- Light strip across the tail of a small quadcopter. LEDs on a board inside shine through it, and the pilot reads them from behind.
- Datum: body centre, y to nose, z up from the ground, mm.
- It drops into the deck from above before the lid closes. The deck's opening spans x ±24.1 with its sill at z 19.95, and is open at the top.
- Beside the opening the deck's tail wall continues, with its inner face at about y -70.5. Ribs stand inside it from x ±23 outward, with their rear faces at y -68.7.
- The lid closes over it: window x ±24.1, top edge z 24.25. Beside the window the lid's rim is at z 23.5.
- The lid's tail is an arc, at y -74 in the middle and -72 at x ±24. The deck's face below it lies further in, by 0.3 mm at z 23.5 and about 0.6 mm at the sill.
- Loads: only fingers and knocks. It must not fall out or be pushed in.
- 100,000 a year.

Light has to pass and knocks must not crack it, which points to polycarbonate, tinted blue. Moulding forms the lens, its pattern and its fixing together. The mould opens along y, and without draft that way the strip's edges and ears would drag. They have 0.5°, which takes up to 0.05 mm off the edges.

The strip is 48 mm long, 4.1 mm high and 1.6 mm thick. Its 140 mm radius follows the tail and stands about 0.4 mm proud of the lid, and about 1 mm proud of the deck at the sill. Sill and lid leave it 0.07 to 0.1 mm each, so the lid holds it down without being forced open.

An ear at each end reaches out to x ±25.2, behind the deck's wall and about 1 mm past the opening's edge, so the strip cannot be pulled out. The ears' inner faces lie 0.1 mm from the ribs, so its ends cannot be pushed in. Beside the lid's window their tops end 0.1 mm under its rim.

The ears are 1.4 mm thick. Their outer faces lie at y -70.2, about 0.3 mm from the deck's wall, and less at their lower corners, where the wall curves in. That leaves a little play, which the strip needs to drop in. Ears 1 mm thick would stop about 0.7 mm short of the wall, and the strip would stay in but rattle.

The middle can still be pushed in, because nothing backs it over the 46 mm between the ribs. With I = 4.1 × 1.6³ / 12 = 1.40 mm⁴ and 2300 N/mm² for polycarbonate, a finger's 5 N bends it in by 5 × 46³ / (48 × 2300 × 1.40) = 3.1 mm. The deck's designer is asked for two more ribs before the strip is used, at about x ±8 and between the LEDs: 0.8 mm wide, 3.5 mm deep along y, up to z 23.2, and 0.1 mm clear of the strip's inner face. Over the 16 mm between them even 20 N then bends it by only about 0.5 mm. The strip's inner face is plain there, to suit them. Until the deck has these ribs, the middle is not held against a push.

Five staggered rows of diamond prisms, 0.25 mm high, cover the outer face. They spread the few bright points of the LEDs along the strip.

The model, in build123d:

```python
"""Tail strip."""

import functools
import math
from build123d import *

RIM_Z = 23.5
STRIP_HALF, STRIP_Z0, STRIP_Z1, STRIP_Y, STRIP_R, STRIP_T, STRIP_CORNER = 24, 20.0, 24.2, -74.4, 140, 1.6, 0.7
DIAMOND_PITCH, DIAMOND_HIGH, EAR_Y = 1.9, 0.25, -68.8
EAR_FACE_Y, DRAW_DRAFT = -70.2, 0.5  # the ears' outer faces, close to the deck's wall; the mould opens along y


def tan(angle):
    return math.tan(math.radians(angle))


def outline(corners, inset=0.0, z=0.0):
    """A face inside anticlockwise corners (x, y, radius), drawn in by inset."""
    points, arcs = [Vector(x, y, z) for x, y, _ in corners], []
    for k, point in enumerate(points):
        come, go = (point - points[k - 1]).normalized(), (points[(k + 1) % len(points)] - point).normalized()
        turn = math.atan2(come.cross(go).Z, come.dot(go))
        side, inward = math.copysign(1, turn), Vector(0, 0, 1).cross(come + go).normalized()
        point = point + inward * (inset / math.cos(turn / 2))
        radius = max(corners[k][2] - side * inset, min(corners[k][2], 0.3))
        reach = radius * math.tan(abs(turn) / 2)
        arcs.append((point - come * reach, point + inward * (side * radius * (1 / math.cos(turn / 2) - 1)), point + go * reach))
    edges = []
    for arc, following in zip(arcs, arcs[1:] + arcs[:1]):
        edges += [Edge.make_three_point_arc(*arc)] if (arc[0] - arc[2]).length > 1e-6 else []
        edges.append(Edge.make_line(arc[2], following[0]))
    return Face(Wire(edges))


def lofted(faces, ruled=False):
    return Solid.make_loft([face.outer_wire() for face in faces], ruled)


def prism(corners, z0, z1, draft=0.0, inset=0.0):
    """The outline at z0, narrowing by its draft toward z1."""
    if not draft:
        return Solid.extrude(outline(corners, inset, z0), (0, 0, z1 - z0))
    return lofted([outline(corners, inset, z0), outline(corners, inset + abs(z1 - z0) * tan(draft), z1)], True)


def block(xs, ys, z0, z1, draft=0.0, radius=0):
    (x0, x1), (y0, y1) = sorted(xs), sorted(ys)
    return prism([(x0, y0, radius), (x1, y0, radius), (x1, y1, radius), (x0, y1, radius)], z0, z1, draft)


def along_y(corners, ys, draft=0.0):
    """An outline of corners (x, z, radius) at the first y, narrowing by its draft toward the second."""
    return Plane.XZ.offset(-ys[0]) * prism(corners, 0, ys[0] - ys[1], draft)


def strip_window(grow):
    """The tail strip seen from behind, with its round upper corners."""
    half, top, radius = STRIP_HALF + grow, STRIP_Z1 + grow / 2, STRIP_CORNER
    return along_y([(-half, STRIP_Z0, 0), (half, STRIP_Z0, 0), (half, top, radius), (-half, top, radius)], (EAR_Y, -80), DRAW_DRAFT)


def strip_face(x):
    return STRIP_Y + STRIP_R - math.sqrt(STRIP_R**2 - x**2)


@functools.cache
def make_tail_strip():
    middle, high = (STRIP_Z0 + STRIP_Z1) / 2, STRIP_Z1 - STRIP_Z0
    with BuildPart() as strip:
        with BuildSketch(Plane.XY.offset(STRIP_Z0)):
            with Locations((0, STRIP_Y + STRIP_R)):
                Circle(STRIP_R)
                Circle(STRIP_R - STRIP_T, mode=Mode.SUBTRACT)
        extrude(amount=high)
        # Feet of the ears: they narrow toward the mould's core, and the window trims their outer sides
        front = strip_face(STRIP_HALF) + 1
        for s in (1, -1):
            add(Plane.XZ.offset(-front) * block((s * (STRIP_HALF - 1.2), s * (STRIP_HALF + 1)), (STRIP_Z0 - 1, RIM_Z), 0, front - EAR_Y - 1, DRAW_DRAFT))
        add(strip_window(0), mode=Mode.INTERSECT)
        # Ears behind the deck's wall, narrowing toward it
        for s in (1, -1):
            add(Plane.XZ.offset(-EAR_Y) * block((s * (STRIP_HALF - 0.6), s * (STRIP_HALF + 1.2)), (STRIP_Z0 + 1.2, RIM_Z - 0.1), 0, EAR_Y - EAR_FACE_Y, DRAW_DRAFT))
        # Five staggered rows of diamond prisms
        rise, columns = high / 6, int(STRIP_HALF / DIAMOND_PITCH * 2) - 1
        base = outline([(-0.44 * DIAMOND_PITCH, 0, 0), (0, -0.88 * rise, 0), (0.44 * DIAMOND_PITCH, 0, 0), (0, 0.88 * rise, 0)], z=-0.02)
        diamond = Solid.make_loft([base.outer_wire(), Vertex(0, 0, DIAMOND_HIGH)], True)
        spots = [(k * DIAMOND_PITCH / 2, middle + row * rise) for row in range(-2, 3) for k in range(-columns, columns + 1) if (k + row) % 2 == 0]
        add([Plane((x, strip_face(x), z), x_dir=(1, 0, 0), z_dir=(0, -1, 0)).rotated((0, 0, math.degrees(x / STRIP_R))) * diamond for x, z in spots])
    return strip.part


result = make_tail_strip()
```
